Design the upper half of a toy cat's hindquarters, 100,000 a year, for moulds without slides. With y rearward and z up from the seam with the lower half, the rear hip axis lies at y = 90, z = 0. There, bearing rings with 22 mm necks and 35.5 mm faces sit at x = ±27.6, and the legs outside them limit the width to 58 mm. The chest's 26.3 mm bore, along y at z = 0, ends at y = 47.3; behind its wall there is room between y = 41 and 45 for a flange, 33 mm across, that the lower half continues, and chest stops 9 mm either side of the middle, above z = 16, must limit the twist to 15°. A soft tail with an 8 × 12 mm oval neck grips a 2.4 mm wall at y = 112.1, z = 29.2, on a seat leaning 50° back. The lower half's screws arrive at x = ±12, y = 111. The case of a hip gearbox inside, from x = -6.3 to 19 and y = 52.6 to 105 and up to z = 24.7, reacts 0.65 N·m. Just inside the side walls, between 22.1 and 25 mm from the middle, turn the 25 mm flanges of the legs' hubs; their lugs, 5 mm wide and reaching 15 mm from the hip axis, must stop 24° behind upright.

The hip bores and the waist lie on the seam, so this half carries half of each and draws straight off its core. It is moulded in ABS with 2 mm walls. The front ends in half a spigot, 26 mm across and about 1.9 mm thick, with a 33 mm flange that the chest traps. An 8 mm wide key on the flange rises to z = 19.5 and meets the chest's stops after 15° of twist.

The tail's seat leans 50°, but I cut its hole upright, along the mould's opening, so it needs no slide. The wall there is 2.4 mm to suit the tail's groove.

Inside, two thin ribs along the spine and one across locate the gearbox and help to take its 0.65 N·m. A 3 mm rib on each side, hanging to z = 11.6, stops the leg's lug. Two 4.4 mm posts take the screws from below, and a rebate along the rim receives the lower half's lip.

CAD program (build123d, mm):

```python
"""Upper rump."""

import math
from bisect import bisect
from functools import cache
from itertools import accumulate
from build123d import *

WHEEL_R = 24
HIP_SPACING = 90
SPINE_SLOPE = 3
FRONT_LEG, REAR_LEG = 72, 78
FRONT_SWING = 18
WAIST_Y = 47.5
HIP_Z = WHEEL_R + FRONT_LEG * math.cos(math.radians(FRONT_SWING))
REAR_SWING = -math.degrees(math.acos((HIP_Z - HIP_SPACING * math.sin(math.radians(SPINE_SLOPE)) - WHEEL_R) / REAR_LEG))
REAR_RANGE = (-60, 55)
WALL = 2
DRAFT = 0.7
LIP_OUT = 1.03
LIP_HIGH = 1.2
LIP_PLAY = 0.05
PILOT_D = 1.75
BOSS_D = 4.4
RUMP = ((47.4, -24, 24, -28, 25.5, (2.3, 2.5), 0), (51, -27.2, 27.2, -32.5, 30.5, (2.4, 2.5), 0), (58, -27.2, 27.2, -33.5, 34, (2.7, 2.6), 0),
        (68, -27.2, 27.2, -34.5, 38.5, (3, 2.7), 0), (79, -27.2, 27.2, -36, 40, (3, 2.8), 0), (90, -27.2, 27.2, -35.8, 38.8, (3, 2.8), 0),
        (122, -27.2, 27.2, -35.8, 38.7, (2.9, 2.7), 0))
RUMP_ENDS = dict(end=(32, (2.5, 2.3, 2.2)))
RUMP_SIDE = 27.6
RUMP_SCREWS = ((12, 111), (-12, 111))
SPIGOT_D, SPIGOT_FLANGE_D, SPIGOT_FLANGE = 26, 33, (42.7, 44.9)
TAIL_ROOT, TAIL_ROOT_SLOPE = (0, 112.1, 29.2), 50
TAIL_COLLAR = ((0, 4.7, 6.8), (0.8, 4.65, 6.7), (1.5, 4.15, 5.7), (3, 3.6, 4.5))  # height, half width and half length
TAIL_NECK, TAIL_WALL = (4, 6), 2.4  # half width and half length, on the seat
RING_D = (35.5, 32)
RING_NECK_D = 22
RING_SEAT = 2.4
HUB_LUG, STOP_THICK, STOP_PAST = (15, 5, 2.8), 3, 2  # its reach, width and thickness; the stops lie so many degrees past the range
MODULE = 0.5
LAST_MODULE = 0.7
MOTOR_T = 9
PINION_T = 10
HIP_T = 34
HIP_OUT_T = 36
MOTOR = (20, 15, 25)


def polar(origin, radius, angle):
    return (origin[0] + radius * math.cos(math.radians(angle)), origin[1] + radius * math.sin(math.radians(angle)))


HIP_STEP, HIP_LAST_STEP = MODULE * (PINION_T + HIP_T) / 2, LAST_MODULE * (PINION_T + HIP_OUT_T) / 2
PIN_A = polar((0, 0), HIP_LAST_STEP, 20)
PIN_B = polar(PIN_A, HIP_STEP, 130)
PIN_C = polar(PIN_A, HIP_STEP, -35)
HIP_MOTOR = polar(PIN_C, MODULE * (MOTOR_T + HIP_T) / 2, -90)
HIP_COVER = (-19, -17)
HIP_FLOOR = 4.9
CASE_WALL = 1.4
HIP_CASE_SCREWS = ((-5, 17.5), (9.5, -16.5), (23, 14.5))
ALONG_Y = Plane(origin=(0, 0, 0), x_dir=(0, 1, 0), z_dir=(0, 0, 1))


def cross_section(x, y0, y1, z0, z1, n, mid, slope, side):
    """The outline across X at x: y0 to y1 wide at height mid, z0 to z1 high, n how full it is above and below."""
    y, half, edges = (y0 + y1) / 2, (y1 - y0) / 2, []
    for high, power in zip((z1 - mid, z0 - mid), n):
        lean = min(slope * abs(high), 0.6 * half)
        turns = [k * math.pi / 200 for k in range(201)]
        rise = [abs(math.sin(t)) ** (2 / power) if 0 < k < 200 else 0 for k, t in enumerate(turns)]
        fine = [(y + (half - lean * r) * math.copysign(abs(math.cos(t)) ** (2 / power), math.cos(t)), mid + high * r) for t, r in zip(turns, rise)]
        run = [0, *accumulate(math.dist(a, b) for a, b in zip(fine, fine[1:]))]
        spots = [(bisect(run, s := run[-1] * k / 12) - 1, s) for k in range(1, 12)]
        inner = [[a + (b - a) * (s - run[i]) / (run[i + 1] - run[i]) for a, b in zip(fine[i], fine[i + 1])] for i, s in spots]
        ways = [Vector(0, -lean, way * high).normalized() * (run[-1] / 12) for way in (1, -1)]
        edges.append(Edge.make_spline([Vector(x, *p) for p in (fine[0], *inner, fine[-1])], ways, parameters=list(range(13)), scale=False))
    return Wire([edges[side < 0], Edge.make_line((x, y0, mid), (x, y1, mid))] if side else edges)


def domed(row, depth, power, neighbour):
    """Rows that close an end over depth, as far as the neighbouring row. power is how full the end is: one figure, or across, below and above."""
    x, y0, y1, z0, z1, n, mid = row
    y, powers, out = (y0 + y1) / 2, power if isinstance(power, tuple) else (power,) * 3, []
    for f in (0.12, 0.2, 0.3, 0.4, 0.5, 0.6, 0.7, 0.8, 0.87, 0.93, 0.97, 0.99, 1):
        left = (1 - f ** powers[0]) ** (1 / powers[0])
        below, above = ((1 - left ** p) ** (1 / p) for p in powers[1:])
        out.append((x + depth * (1 - left), y + (y0 - y) * f, y + (y1 - y) * f, mid + (z0 - mid) * below, mid + (z1 - mid) * above, n, mid))
    return [r for r in out if abs(r[0] - x) < abs(neighbour[0] - x) - 3]


def even(rows, count=30):
    """Rows at even steps, on curves that pass through the given ones and never overshoot them."""
    flat = [(*r[:5], *r[5], r[6]) for r in rows]
    steps = [math.hypot(b[0] - a[0], max(abs(v - u) for u, v in zip(a[1:5], b[1:5]))) for a, b in zip(flat, flat[1:])]
    rates = [[(v - u) / h for u, v in zip(a, b)] for a, b, h in zip(flat, flat[1:], steps)]
    slopes = [rates[0], *([2 * p * q / (p + q) if p * q > 0 else 0 for p, q in zip(a, b)] for a, b in zip(rates, rates[1:])), rates[-1]]
    out = []
    for i in range(count):
        s, k = i * sum(steps) / (count - 1), 0
        while k < len(steps) - 1 and s > steps[k]:
            s, k = s - steps[k], k + 1
        t, h = s / steps[k], steps[k]
        r = [(1 + 2 * t) * (1 - t) ** 2 * a + t * (1 - t) ** 2 * h * p + t * t * (3 - 2 * t) * b + t * t * (t - 1) * h * q
             for a, b, p, q in zip(flat[k], flat[k + 1], slopes[k], slopes[k + 1])]
        out.append((*r[:5], (r[5], r[6]), r[7]))
    return out


def laid(rows, wall, start=None, end=None):
    """The rows with their ends closed, moved in by wall square to the surface."""
    if start:
        rows = (*domed(rows[0], *start, rows[1]), *rows[1:])
    if end:
        rows = (*rows[:-1], *domed(rows[-1], -end[0], end[1], rows[-2])[::-1])
    rows = even(rows)
    if not wall:
        return rows
    out = []
    for k, r in enumerate(rows):
        a, b = rows[max(k - 1, 0)], rows[min(k + 1, len(rows) - 1)]
        slopes = [(b[i] - a[i]) / (b[0] - a[0]) * (-1 if i % 2 else 1) for i in range(1, 5)]
        shift = wall * math.sin(math.atan(sum(slopes) / 4))
        out.append((r[0] + shift, *(r[i] + (wall * math.hypot(1, m) - m * shift) * (1 if i % 2 else -1) for i, m in zip(range(1, 5), slopes)), *r[5:]))
    return out


@cache
def body(rows, wall=0.0, side=0, at=ALONG_Y, start=None, end=None):
    """A smooth solid through the rows, smaller by wall. side 1 or -1 is the half above or below the seam; a room reaches past the seam."""
    rows = [(*r[:6], r[6] - side * 0.3 * bool(wall)) for r in laid(rows, wall, start, end)]
    near = [(rows[max(k - 1, 0)], rows[min(k + 1, len(rows) - 1)]) for k in range(len(rows))]
    steep = [min(math.hypot(1, max(abs(b[1] - a[1]), abs(b[2] - a[2])) / (b[0] - a[0])), 4) for a, b in near]
    return Solid.make_loft([at * cross_section(*r, math.tan(math.radians(1.5)) * s, side) for r, s in zip(rows, steep)])


def seam_plate(rows, wall, z0, z1, at=ALONG_Y, start=None, end=None):
    """The outline of a body at its seam, smaller by wall, from z0 to z1."""
    rows = laid(rows, wall, start, end)
    sides = [[Vector(r[0], r[i], z0) for r in rows] for i in (1, 2)]
    edges = [*(Edge.make_spline(s) for s in sides), *(Edge.make_line(sides[0][k], sides[1][k]) for k in (0, -1))]
    return Solid.extrude(at * Face(Wire(edges)), (0, 0, z1 - z0))


def rebate(rows, seam, way, **how):
    """The room in this shell's rim for the lip of the other shell."""
    return seam_plate(rows, LIP_OUT - LIP_PLAY, seam - way, seam + way * (LIP_HIGH + 0.15), **how).cut(seam_plate(rows, WALL + 0.5, seam - 2 * way, seam + 2 * way, **how))


def turned(profile, at=(0, 0)):
    """A profile of (radius, z) revolved about an upright axis."""
    with BuildPart() as part:
        with BuildSketch(Plane.XZ):
            Polygon(*profile, align=None)
        revolve(axis=Axis.Z)
    return Pos(*at) * part.part.solid()


def post(at, d, z0, z1, draft=DRAFT):
    """A round post or hole, d across at z0, that widens toward z1."""
    return turned(((0, z0), (d / 2, z0), (d / 2 + abs(z1 - z0) * math.tan(math.radians(draft)), z1), (0, z1)), at)


def pilot(at, z0, z1):
    """The hole for a tapping screw, with its mouth at z0; it tapers for its core pin."""
    way = math.copysign(1, z1 - z0)
    r, slope = PILOT_D / 2 + 0.02, math.tan(math.radians(0.6))
    return turned(((0, z0 - way * 0.05), (r + 0.35, z0 - way * 0.05), (r, z0 + way * 0.3), (r - abs(z1 - z0) * slope, z1), (0, z1)), at)


def block(x, y, z, draft=0.0):
    """A box between the pairs x, y and z; with draft it widens from the first z to the second."""
    (x0, x1), (y0, y1), grow = sorted(x), sorted(y), abs(z[1] - z[0]) * math.tan(math.radians(draft))
    if not draft:
        return Solid.make_box(x1 - x0, y1 - y0, abs(z[1] - z[0]), Plane(origin=(x0, y0, min(z))))
    plane = Plane(origin=(x0, y0, z[0]), x_dir=(1, 0, 0), z_dir=(0, -1, 0) if z[1] > z[0] else (0, 1, 0))
    depth, plane = y1 - y0, plane.offset(y0 - y1 if z[1] > z[0] else 0)
    return Solid.make_wedge(x1 - x0, abs(z[1] - z[0]), depth, -grow, -grow, x1 - x0 + grow, depth + grow, plane)


ORIGIN, CUT, KEEP = (0, 0), Mode.SUBTRACT, Mode.INTERSECT
Z_TO_Y, Z_TO_X = Rot(-90, 0, 0), Rot(0, 90, 0)


def rump(wall=0.0, side=1):
    return body(RUMP, wall, side, **RUMP_ENDS)


TAIL_PLACE = Pos(*TAIL_ROOT) * Rot(-TAIL_ROOT_SLOPE, 0, 0)
RUMP_BOX = Location(Plane(origin=(0, HIP_SPACING, 0), x_dir=(0, -1, 0), z_dir=(-1, 0, 0)))
RUMP_START = WAIST_Y + 0.2


def half_space(side):
    return block((-60, 60), (-60, 140), (0, side * 60))


def hip_pads(y, face, side):
    """The flat seats of the hip rings."""
    return [(Pos(0, y, 0) * Rot(0, s * 90, 0) * post(ORIGIN, RING_D[0] + 0.6, face + 1, face - 7, 3)).intersect(half_space(side)).solid() for s in (1, -1)]


def hip_bore(y):
    return Pos(0, y, 0) * Z_TO_X * post(ORIGIN, RING_NECK_D + 0.2, -45, 45, 0)


def beside(face, y, side):
    """All that lies beyond a drafted flat on each side."""
    return [block((s * face, s * 60), y, (-side, side * 50), DRAFT) for s in (1, -1)]


def across(y0, y1, side):
    return block((-50, 50), (y0, y1), (-side, side * 50), DRAFT)


def hip_stops(y, face, swing, span, side):
    """The ribs that the lugs of the hubs meet: one hangs in the upper shell, one stands in the lower."""
    ends = sorted((SPINE_SLOPE - swing + a + math.copysign(STOP_PAST, a) for a in span), key=abs)
    a = math.radians(abs(ends[side < 0]))
    way, reach, half = -math.copysign(1, ends[side < 0]), HUB_LUG[0], HUB_LUG[1] / 2
    inner = face - RING_SEAT - HUB_LUG[2] - 0.3
    if side > 0:
        edge = reach * math.sin(a) + half * math.cos(a) + 0.05
        return [block((s * inner, s * face), (y + way * edge, y + way * (edge + STOP_THICK)), (11.6, 30), DRAFT) for s in (1, -1)]
    return [block((s * inner, s * face), (y + way * 12.9, y + way * (12.9 + STOP_THICK)), (reach * math.cos(a) - half - 0.05, -30), DRAFT) for s in (1, -1)]


def hull(points):
    """The convex outline of points."""
    def half(points):
        out = []
        for p in points:
            while len(out) > 1 and (out[-1][0] - out[-2][0]) * (p[1] - out[-2][1]) - (out[-1][1] - out[-2][1]) * (p[0] - out[-2][0]) <= 1e-9:
                out.pop()
            out.append(p)
        return out[:-1]
    return half(sorted(points)) + half(sorted(points, reverse=True))


def cradle(place, y, side, top, catch=13.5):
    """Ribs that locate a hip gear case: two along the spine that reach to top, and one across that reaches to catch."""
    rim = [(place * Pos(*polar(c, r + 0.3, a), 0)).position for c, r in hip_case_circles(CASE_WALL) for a in range(0, 360, 15)]
    shadow = hull([(round(p.Y, 2), round(z, 2)) for p in rim for z in (p.Z, p.Z - side * 60)])
    x = sorted((place * Pos(0, 0, z)).position.X for z in (HIP_COVER[0] - 0.15, HIP_FLOOR + CASE_WALL + 0.15))
    room = Solid.extrude(Face(Wire.make_polygon([Vector(x[0], *p) for p in shadow])), (x[1] - x[0], 0, 0))
    middle, hip = (x[0] + x[1]) / 2, place.position.Y
    ribs = [block((middle + dx - 0.55, middle + dx + 0.55), y, (side * top, side * 45), DRAFT) for dx in (-6, 6)]
    stop = block((x[0] - 2.5, x[1] + 2.5), (hip - 0.75, hip + 0.75), (side * catch, side * 45), DRAFT)
    return [s for rib in (*ribs, stop) for s in rib.cut(room).solids()]


def seam_rebate(rows, y, hip, **ends):
    return rebate(rows, 0, 1, **ends).cut(block((-50, 50), (hip - 19.7, hip + 19.7), (-2, 2)), block((-50, 50), y, (-2, 2)))


WAIST_KEY = (8, SPIGOT_FLANGE_D / 2 + 3)


def spigot(side):
    """The rump's half of the waist: a hollow spigot with a flange."""
    r, flange, (front, back) = SPIGOT_D / 2, SPIGOT_FLANGE_D / 2, SPIGOT_FLANGE
    ring = turned(((r - 2, front - 0.1), (flange, front + 0.05), (flange, back - 0.05), (r, back + 0.1), (r, RUMP_START + 1.5), (r - 2, RUMP_START + 1.5)))
    return (Z_TO_Y * ring).intersect(half_space(side)).solid()


def rump_half(side):
    with BuildPart() as part:
        add(rump(0, side))
        add(hip_pads(HIP_SPACING, RUMP_SIDE, side))
        add([*beside(RUMP_SIDE, (HIP_SPACING - 25, HIP_SPACING + 25), side), across(30, RUMP_START, side)], mode=CUT)
        add(spigot(side))
    return part.part


def rump_room(side):
    """The inside of the rump, with flat seats for the flanges of the hubs."""
    inner = RUMP_SIDE - RING_SEAT + 0.15
    with BuildPart() as seats:
        add(Pos(0, HIP_SPACING, 0) * Z_TO_X * post(ORIGIN, 2 * HUB_LUG[0] + 1.2, -30, 30, 0))
        add(block((-inner, inner), (0, 130), (-side * 0.2, side * 30), -DRAFT), mode=KEEP)
    with BuildPart() as room:
        add(rump(WALL, side))
        add(seats.part)
        add([across(30, RUMP_START + WALL + 0.5, side), *hip_stops(HIP_SPACING, RUMP_SIDE, REAR_SWING, REAR_RANGE, side)], mode=CUT)
    return room.part


def waist_way():
    return Z_TO_Y * post(ORIGIN, SPIGOT_D - 3.8, 40, RUMP_START + 4.5, 0)


def oval(wide, long, z, y=0.0):
    """An ellipse of half width wide and half length long, at height z."""
    return Wire([Edge.make_ellipse(long, wide, Plane(origin=(0, y, z), x_dir=(0, 1, 0)))])


def tail_hole(by=0.0):
    """It is upright, for the mould."""
    seat = TAIL_PLACE * Face(oval(TAIL_NECK[0] - by, TAIL_NECK[1] - by, 0))
    return Solid.extrude(Pos(0, 0, 0.5) * seat, (0, 0, -6))


def above_tail(z):
    """All that lies above the plane z over the tail's seat."""
    return TAIL_PLACE * block((-20, 20), (-20, 20), (z, 10))


def hip_case_circles(wall):
    """The circles that the case wraps, counterclockwise, larger by wall."""
    wheel, output, corner = MODULE * (HIP_T / 2 + 1) + 0.4, LAST_MODULE * (HIP_OUT_T / 2 + 1) + 0.3, MOTOR[1] / 2 + 0.5
    x, y = HIP_MOTOR
    return [(c, r + wall) for c, r in ((ORIGIN, output), (HIP_CASE_SCREWS[1], 1.2), ((x - 3.9, y), corner), ((x + 3.9, y), corner), (PIN_C, wheel), (HIP_CASE_SCREWS[2], 1.2),
                                        (PIN_B, wheel), (HIP_CASE_SCREWS[0], 1.2))]


with BuildPart() as room:
    add(rump_room(1))
    add([*(post(p, BOSS_D, 0, 45) for p in RUMP_SCREWS), *cradle(RUMP_BOX, (56, 102), 1, 11, 19.5), above_tail(-TAIL_WALL)], mode=CUT)
with BuildPart() as part:
    add(rump_half(1))
    add(block((-WAIST_KEY[0] / 2, WAIST_KEY[0] / 2), (SPIGOT_FLANGE[0] + 0.15, SPIGOT_FLANGE[1] - 0.15), (WAIST_KEY[1], SPIGOT_FLANGE_D / 2 - 1), DRAFT))
    add(TAIL_PLACE * Solid.make_loft([oval(*(v + more for v in TAIL_COLLAR[0][1:]), z) for more, z in ((0.2, 0), (3, -2))]))
    add(above_tail(0), mode=CUT)
    add(room.part, mode=CUT)
    add(seam_rebate(RUMP, (30, 52.7), HIP_SPACING, **RUMP_ENDS), mode=CUT)
    add([hip_bore(HIP_SPACING), waist_way(), tail_hole(), *(pilot(p, 0, 19) for p in RUMP_SCREWS)], mode=CUT)

result = part.part
```
